The front of a bench robot needs an operator's console that also closes the base, which is 360 mm wide and 105 mm high. A 9.5 mm thick cross plate stands in front of the base's seam, from 3.5 to 101.5 mm above the base's underside, and must fit inside the console. Over its middle 304 mm it is cut away up to a height of 64 mm, for the wires and the mains rocker's connectors. Side plates, 4.8 mm thick, cover both ends and hold the console with M4 screws, 17.5 mm ahead of the seam at height 98.5 and 51 mm ahead at height 39. It carries three 19 mm push buttons reaching 30 mm inward plus terminals, a 16 mm emergency stop, a snap-in mains rocker (cut-out 28.5 × 22 mm) and a DE-9 socket with M3 screws 25 mm apart. The stop may be struck with 150 N. Metal near mains needs an M4 earth point. The shop makes 300 a year.

Every bend runs straight across the width, so the console is one 6063-T6 extrusion, 350.5 mm long, with 3 mm walls and an open back.

The buttons sit on a 45 degree slope, where a standing operator sees them. The slope starts 19 mm ahead of the seam, which keeps the buttons' bodies 3.5 mm off the cross plate.

The stop's wall takes the heaviest load. A strip 54 mm long and wide, less the 16.5 mm hole, sees 150 × 54 / 4 over 56 mm³, or 36 MPa, well within this alloy.

Mains rocker and DE-9 socket sit in a chin set back 15 mm, under the overhang, away from knocks and drips. The rocker's square corners are drilled out, since a milling cutter leaves them round.

Two round bosses in the section take the end screws. Openings and ends are milled, holes drilled in a jig, and an M4 earth hole goes through the bottom wall. Anodising finishes it. The film insulates, so the earth screw gets a toothed washer on the inner face, under its first nut, which bites through to bare metal.

The model, in build123d:

```python
"""Nose."""

import math
from collections import namedtuple
from build123d import *

CAP_PLATE = 4.76
PITCH = {3: 0.5, 4: 0.7, 5: 0.8, 6: 1.0, 16: 1.5}
CLEARANCE = {3: 3.4, 4: 4.5, 5: 5.5, 6: 6.6}
BASE_W = 360
BASE_H = 105
NOSE_TOP, NOSE_SLOPE, NOSE_CHIN, NOSE_STEP, NOSE_WALL = 19, 38, 33, 15, 3
NOSE_D = NOSE_TOP + NOSE_SLOPE
NOSE_W = BASE_W - 2 * CAP_PLATE
NOSE_OUTLINE = [(0, BASE_H), (-NOSE_TOP, BASE_H), (-NOSE_D, BASE_H - NOSE_SLOPE), (-NOSE_D, NOSE_CHIN), (NOSE_STEP - NOSE_D, NOSE_CHIN), (NOSE_STEP - NOSE_D, 0), (0, 0)]
NOSE_PORTS = [(-17.5, 98.5), (-51, 39)]
NOSE_EARTH_AT = (100, -25)
BUTTON_X, STOP_X, BUTTON_DOWN = (-6, 44, 94), 144, 30
ROCKER_X, PENDANT_X, SWITCH_Z = 137, -131, 16
ROCKER_CUT = (28.5, 22)
PENDANT_CUT, PENDANT_SCREWS = (19, 11), 25  # D-sub DE-9
CUT_R, CUT_RELIEF, CUT_RELIEF_IN = 1.25, 2, 0.5  # corners of milled cut-outs are drilled out for square bodies


def frame(origin, x_dir, z_dir):
    return Location(Plane(origin, x_dir=x_dir, z_dir=z_dir))


RIGHT = (1, 0, 0)
FORE = (0, -1, 0)
CUT = Mode.SUBTRACT
HANGING = (Align.CENTER, Align.CENTER, Align.MAX)
Holes = namedtuple("Holes", "at d depth through tap thread head sink cone ream", defaults=(0, 0, 0, 0, 0, False))


def on(side, level, spots):
    """Places on the face that looks toward side; the z of each points out of the metal."""
    k = "XYZ".index(side[1])
    normal = [(1 if side[0] == "+" else -1) * (i == k) for i in range(3)]
    return [Location(Plane((*spot[:k], level, *spot[k:]), z_dir=normal)) for spot in spots]


def grid(pitch, count=(2, 2), centre=(0, 0)):
    return [(centre[0] + (i - (count[0] - 1) / 2) * pitch[0], centre[1] + (j - (count[1] - 1) / 2) * pitch[1]) for i in range(count[0]) for j in range(count[1])]


def plain(at, d, thickness):
    return Holes(at, d, thickness, True)


def clearance(at, m, thickness):
    return plain(at, CLEARANCE[m], thickness)


def tapped(at, m, thread, through=0):
    """Blind holes are drilled three pitches past the thread."""
    return Holes(at, m - PITCH[m], through or thread + 3 * PITCH[m], bool(through), tap=m, thread=thread)


def drill(table):
    for holes in table.values():
        with Locations(*holes.at):
            Cylinder(holes.d / 2, holes.depth, align=HANGING, mode=CUT)
            if holes.tap:
                Cylinder(holes.tap / 2, holes.thread, align=HANGING, mode=CUT)
            if holes.head:
                Cylinder(holes.head / 2, holes.sink, align=HANGING, mode=CUT)
            if holes.cone:
                Cone(0, holes.cone / 2, holes.cone / 2, align=HANGING, mode=CUT)
            if not holes.through:
                with Locations((0, 0, -holes.depth)):
                    Cone(0, holes.d / 2, 0.3 * holes.d, align=HANGING, mode=CUT)


def area(x0, x1, y0, y1, r=0, mode=Mode.ADD):
    with Locations(((x0 + x1) / 2, (y0 + y1) / 2)):
        if r:
            RectangleRounded(abs(x1 - x0), abs(y1 - y0), r, mode=mode)
        else:
            Rectangle(abs(x1 - x0), abs(y1 - y0), mode=mode)


def nose_section():
    with BuildSketch(Plane.YZ) as section:
        outline = Polygon(NOSE_OUTLINE, align=None)
        offset(outline, -NOSE_WALL, kind=Kind.INTERSECTION, mode=CUT)
        area(-2 * NOSE_WALL, 0, NOSE_WALL, BASE_H - NOSE_WALL, mode=CUT)
        fillet([v for v in section.vertices() if v.X < -1], 1)
        with Locations(NOSE_PORTS):
            Circle(4.5)
    return section.sketch


def on_slope(xs):
    down = BUTTON_DOWN * math.sqrt(0.5)
    return [frame((x, -NOSE_TOP - down, BASE_H - down), RIGHT, (0, -1, 1)) for x in xs]


def on_chin(x):
    return frame((x, NOSE_STEP - NOSE_D, SWITCH_Z), RIGHT, FORE)


CHIN_CUTS = ((ROCKER_X, ROCKER_CUT), (PENDANT_X, PENDANT_CUT))


def nose_holes():
    corners = grid([side - 2 * CUT_RELIEF_IN for side in ROCKER_CUT])
    return {
        "switch corners": plain([on_chin(ROCKER_X) * Pos(corner) for corner in corners], CUT_RELIEF, NOSE_WALL),
        "buttons": plain(on_slope(BUTTON_X), 19.5, NOSE_WALL),
        "stop": plain(on_slope([STOP_X]), 16.5, NOSE_WALL),
        "earth": clearance(on("-Z", 0, [NOSE_EARTH_AT]), 4, NOSE_WALL),
        "pendant socket": tapped([on_chin(PENDANT_X + s * PENDANT_SCREWS / 2) for s in (-1, 1)], 3, NOSE_WALL, NOSE_WALL),
        "left end": tapped(on("-X", -NOSE_W / 2, NOSE_PORTS), 4, 9),
        "right end": tapped(on("+X", NOSE_W / 2, NOSE_PORTS), 4, 9),
    }


with BuildPart() as nose:
    extrude(nose_section(), amount=NOSE_W / 2, both=True)
    for x, size in CHIN_CUTS:
        with BuildSketch(Plane(on_chin(x))):
            RectangleRounded(*size, CUT_R)
        extrude(amount=-NOSE_WALL, mode=CUT)
    drill(nose_holes())

result = nose.part
```
